A nut is needed to clamp the propeller of a small glow engine. It runs on a 1/4-28 UNF steel shaft and bears on a steel washer with a 13.5 mm flat. The thread ends 24 mm ahead of the propeller's seat; the thickest hub takes 14 mm of that and the washer 2.5. Torque reaches 8 N m, or about 6,300 N of pull. Owners undo it at the field with an ordinary spanner, often with oily hands, and may put it on either way round. Yearly need: 4,000. We have no heading tools.

Hub and washer leave 7.5 mm of thread, and the nut uses 5 of it. That is 5.5 turns. Taking half the thread's cylinder as metal, 6,300 N / (0.5 x 3.14 x 5.8 x 5 mm) is about 138 MPa in shear, which free-cutting steel carries.

The hexagon is 10 mm across flats, a common spanner size, and its corners at 11.5 mm stay on the washer's 13.5 mm flat. Both ends have the same 30 degree chamfer, so either face can go down and no corner digs into the washer.

Without heading tools, the nut is sawn from hexagon bar, faced and tapped. Zinc plating keeps off rust.

CAD program (FreeCAD, mm):

```python
"""Propeller nut."""

import math

import FreeCAD as App
import Part
from FreeCAD import Vector

PROP_D = 6.35
NUT_AF, NUT_H = 10, 5


def turned(profile):
    points = [Vector(d / 2, 0, z) for d, z in profile]
    wire = Part.makePolygon(points + points[:1])
    return Part.Face(wire).revolve(Vector(0, 0, 0), Vector(0, 0, 1), 360)


def hexagon(across_flats, start, end):
    radius = across_flats / 2 / math.cos(math.pi / 6)
    points = [
        Vector(
            radius * math.cos(i * math.pi / 3),
            radius * math.sin(i * math.pi / 3),
            start,
        )
        for i in range(6)
    ]
    wire = Part.makePolygon(points + points[:1])
    return Part.Face(wire).extrude(Vector(0, 0, end - start))


nut = hexagon(NUT_AF, 0, NUT_H).common(
    turned([
        (PROP_D, 0),
        (NUT_AF - 0.2, 0),
        (NUT_AF + 1.8, 0.58),
        (NUT_AF + 1.8, NUT_H - 0.58),
        (NUT_AF - 0.2, NUT_H),
        (PROP_D, NUT_H),
    ])
)

result = nut
Part.show(result)
```
